When a pneumatic slide returns, its aluminium driver runs against a fixed M10 hexagon screw, whose head is 16 mm across flats. Aluminium would be dented there in time, so the driver needs a striking face.

Datum is the driver's rear face. It has a reamed 8 mm hole, 9 mm deep, with a 0.6 mm chamfer at the mouth, in line with the screw. In the rear position the screw's head stands 7 mm from that face.

The slide and its load weigh about 9 kg and arrive at 0.2 m/s; then the cylinder keeps pulling with 415 N. This happens half a million times a year, in welding dust. The part must stay put without any care. 24 are needed yearly.

Each stop brings 9 × 0.2² / 2 = 0.18 J, and then a steady 415 N. The steady load is small: on a striking face 13 mm across it makes 3 MPa. Repeated blows are what count, so the pad is turned from O1 tool steel, hardened and ground.

The head is 14 mm in diameter, a little smaller than the screw's head, so the screw covers it fully. It is 7 mm high, which puts the contact where the slide must stop. It also spreads the blow over the driver's face instead of the bottom of the hole.

The shank is 8 mm long and 0.02 mm larger than its hole, so it holds by its press fit. The hole is 1 mm deeper, and the head always seats first. A 0.5 mm radius joins shank and head, where a hardened part would otherwise crack; the hole's chamfer makes room for it.

The model, in FreeCAD:

```python
"""Rear stop pad."""

import FreeCAD as App
import Part
from FreeCAD import Vector

EDGE = 0.5  # chamfer on milled and turned edges
PRESS = 0.02  # interference of a ground shank in a reamed hole
PAD_D = 14
REAR_PAD_H = 7
PAD_SHANK_D, PAD_SHANK_L, PAD_NECK_R = 8, 8, 0.5


def turned(corners):
    """Returns a half section, given as (radius, place along the axis), turned about Z."""
    points = [Vector(r, 0, z) for r, z in corners]
    half = Part.Face(Part.makePolygon(points + points[:1]))
    return half.revolve(Vector(0, 0, 0), Vector(0, 0, 1), 360)


def stop_pad_section(height):
    shank, head = (PAD_SHANK_D + PRESS) / 2, PAD_D / 2
    return [(0, -PAD_SHANK_L), (shank - EDGE, -PAD_SHANK_L), (shank, 2 * EDGE - PAD_SHANK_L), (shank, 0), (head, 0), (head, height - EDGE), (head - EDGE, height), (0, height)]


pad = turned(stop_pad_section(REAR_PAD_H))
neck = [
    e for e in pad.Edges
    if isinstance(e.Curve, Part.Circle)
    and abs(e.CenterOfMass.z) < 1e-4
    and abs(e.Curve.Radius - (PAD_SHANK_D + PRESS) / 2) < 1e-4
]
pad = pad.makeFillet(PAD_NECK_R, neck)

result = pad
Part.show(result)
```
